This piece holds a leg's motor drive on a robot's frame and carries the pivot of a second link. Seen from outside; distances run outward from the rails' outer faces, angles anticlockwise from the right.

- Rails: two, level, 15 mm square, centred 50 mm above and below the drive's axis. Their middle slots take M3 nuts.
- Drive: 78 mm in diameter, 62.5 mm long, front face at 9 mm. M3 threads on a 70 mm circle at 10, 50, 130, 170, 210 and 330 degrees. A 45 mm hub turns in the middle of its face.
- Heat pads, 18 mm wide, join drive and rails directly above and below the axis.
- Pivot pin: 8 mm, 61 mm from the axis at 162 degrees. The link's bush starts at 14 mm.
- The leg sweeps from 15 mm outward.
- Peak loads: 24.7 N m about the axis; 650 N on the pin at 20.5 mm, to the left and down.
- Wet outdoors; 40 a year.

Sleeve, rail tabs and pivot lug point three ways, so I sinter them as one piece in PA12, without tooling. The sleeve, 84 mm outside and 78.6 mm inside, surrounds the drive. Its 4.5 mm front flange has a 60 mm window for the hub.

Nylon creeps under screws. Every screw hole is therefore 5.5 mm, for a steel bush that takes the clamping. The 3.5 mm tabs stand 0.3 mm off the rails, so that only the bushes' feet bear. Four screws at 1.7 kN, friction 0.2 and a 52 mm radius hold 70 N m. Blocks 84.4 mm high also fit between the rails, split by 20 mm windows for the heat pads.

The lug is 13.5 mm thick, with a 13.1 mm seat for a flanged steel bush round the pin. The pin's load is offset, so the nylon sees about 34 MPa at the seat's edge at peak. That is acceptable only for short loads.

CAD program (build123d, mm):

```python
"""Hip mount A. Front right and rear left: seen from outside, the lug points to the left.
z runs outward from the drive's front face, which lies 9 mm outside the rails' outer faces: these are at z = -9."""

from math import acos, cos, degrees, radians, sin
from types import SimpleNamespace as Sizes
from build123d import *

FRAME_W = 150
FRAME_H = 115
RAIL = 15
RAIL_Z = (FRAME_H - RAIL) / 2
POST_L = FRAME_H - 2 * RAIL
PIVOT_L = 61
PIVOT_ANGLE = 18


def polar(r, angle, start=(0, 0)):
    return start[0] + r * cos(radians(angle)), start[1] + r * sin(radians(angle))


D = polar(PIVOT_L, 180 - PIVOT_ANGLE)
HIP_OUT = 84
PRINT_PLAY = 0.6
BUSH_D = 13
BUSH_FLANGE_D = 18
BUSH_SINK = 1.5
BUSH_BOND = 0.1
MOUNT_D, MOUNT_FACE, MOUNT_DEPTH, MOUNT_WINDOW, MOUNT_SINK = 84, 4.5, 38, 60, 2
TAB_W, TAB_T, TAB_SCREW, LUG_T, LUG_R, LUG_ROOT_R = 42, 3.5, 14.5, 13.5, 11, 33
TAB_Z = FRAME_W / 2 - HIP_OUT
SCREW_BUSH_D = 5.5
SCREW_BUSH_RIM = 7.5
TAB_FOOT_D = 10
TAB_FOOT_T = 1.5
TAB_LIFT = 0.3
TAB_BACK, TAB_FACE = TAB_Z + TAB_LIFT, TAB_Z + TAB_LIFT + TAB_T
HEAT_PAD = (18, 5, 14)  # between a hip drive and each of its two rails
HIP = Sizes(name="Hip", motor_d=70, stack=18, longer=10, winding=5, gap_d=51, rotor_bore=40, rim=2, pin_r=30, planet=48, ring_d=62, well_d=42, face=3.5, sink=6.5, pin_head=3.5,
            sun="Hip sun shaft", roller_bore=40, torque=(1.25, 2.6), ohms=0.46, bus_amps=10, fuse_amps=15)
WHEEL = Sizes(name="Wheel", motor_d=50, stack=8, longer=0, winding=4, gap_d=35, rotor_bore=26, rim=1.6, pin_r=21, planet=30, ring_d=43, well_d=32, face=-3.5, sink=2.6, pin_head=2.5,
              sun="Sun shaft", roller_bore=30, torque=(0.25, 0.7), ohms=0.84, bus_amps=7.5, fuse_amps=10)
MODULE = 0.5
SUN_TEETH = 12
CASE_WALL = 4
for size in (HIP, WHEEL):
    size.case_d, size.ring, size.orbit = size.motor_d + 2 * CASE_WALL, SUN_TEETH + 2 * size.planet, MODULE * (SUN_TEETH + size.planet) / 2
    size.ratio, size.screw_r, size.cover_screw_r = 1 + size.ring / SUN_TEETH, size.motor_d / 2, (size.motor_d + CASE_WALL) / 2
    size.board_d = size.motor_d - 2
MOUNT_ANGLES = (10, 50, 130, 170, 210, 330)
ROLLER_H = 5.5
ROLLER_SHOULDER = 2
for size in (HIP, WHEEL):
    size.roller_d = size.roller_bore + 2 * ROLLER_H
    size.shoulder_d, size.lip_d = size.roller_bore + 2 * ROLLER_SHOULDER, size.roller_d - 2 * ROLLER_SHOULDER
SIGNS = (1, -1)
DOWN = (Align.CENTER, Align.CENTER, Align.MAX)


def outline(section):
    """(radius, z) corners of a turned section given as (diameter, z) or (diameter, z, chamfer)."""
    points, out = [Vector(p[0] / 2, p[1]) for p in section], []
    for k, p in enumerate(points):
        if len(section[k]) > 2:
            out += [p + (points[j % len(points)] - p).normalized() * section[k][2] for j in (k - 1, k + 1)]
        else:
            out.append(p)
    return [(p.X, p.Y) for p in out]


def turned(section):
    return Plane.XZ * Face(Wire.make_polygon(outline(section)))


def taper(x0, r0, x1, r1):
    """Two circles on the x axis and their tangents."""
    angle = degrees(acos((r0 - r1) / (x1 - x0)))
    a, b, c, d = polar(r0, angle, (x0, 0)), polar(r0, -angle, (x0, 0)), polar(r1, -angle, (x1, 0)), polar(r1, angle, (x1, 0))
    return Face(Wire([Edge.make_three_point_arc(a, (x0 - r0, 0), b), Edge.make_line(b, c), Edge.make_three_point_arc(c, (x1 + r1, 0), d), Edge.make_line(d, a)]))


def circle_of(radius, angles, z=0):
    return [(*polar(radius, angle), z) for angle in angles]


TAB_SPOTS = [(a * TAB_SCREW, t * RAIL_Z) for t in SIGNS for a in SIGNS]

with BuildPart() as part:
    revolve(turned([(0, MOUNT_FACE), (MOUNT_D, MOUNT_FACE, 1), (MOUNT_D, -MOUNT_DEPTH), (0, -MOUNT_DEPTH)]))
    extrude(Pos(0, 0, MOUNT_FACE) * Rot(0, 0, 180 - PIVOT_ANGLE) * taper(-LUG_R, LUG_ROOT_R, PIVOT_L, LUG_R), LUG_T, dir=(0, 0, -1))
    with BuildSketch(Plane.XY.offset(TAB_BACK)):
        RectangleRounded(TAB_W, FRAME_H - 1, 2)
    extrude(amount=TAB_T)
    with Locations(*[Pos(*p, TAB_Z) * Rot(180, 0, 0) for p in TAB_SPOTS]):
        CounterBoreHole(SCREW_BUSH_D / 2, (TAB_FOOT_D + PRINT_PLAY) / 2, TAB_FOOT_T, TAB_FACE - TAB_Z)
    with Locations((0, 0, TAB_BACK)):
        Box(TAB_W, POST_L - PRINT_PLAY, RAIL + TAB_LIFT, align=DOWN)  # lies between the rails, 0.3 clear of each, and bears on them only if the tabs' screws slip
        Box(HEAT_PAD[0] + 2, FRAME_H, RAIL + TAB_LIFT, align=DOWN, mode=Mode.SUBTRACT)  # windows for the two heat pads
    with BuildPart():  # the root of each tab
        revolve(turned([(0, TAB_FACE), (MOUNT_D + 7, TAB_FACE), (MOUNT_D - 1, TAB_FACE + 5), (0, TAB_FACE + 5)]))
        Box(TAB_W - 2, FRAME_H, 2 * MOUNT_DEPTH, mode=Mode.INTERSECT)
    bore = HIP.case_d + PRINT_PLAY
    revolve(turned([(0, MOUNT_FACE), (MOUNT_WINDOW, MOUNT_FACE), (MOUNT_WINDOW, 0), (bore, 0), (bore, 1 - MOUNT_DEPTH), (bore + 2, -MOUNT_DEPTH), (0, -MOUNT_DEPTH)]), mode=Mode.SUBTRACT)
    with Locations(*circle_of(HIP.screw_r, MOUNT_ANGLES, MOUNT_FACE)):
        CounterBoreHole(SCREW_BUSH_D / 2, (SCREW_BUSH_RIM + PRINT_PLAY) / 2, MOUNT_SINK, MOUNT_FACE)
    with Locations((*D, MOUNT_FACE)):
        CounterBoreHole((BUSH_D + BUSH_BOND) / 2, (BUSH_FLANGE_D + PRINT_PLAY) / 2, BUSH_SINK, LUG_T)

result = part.part
```
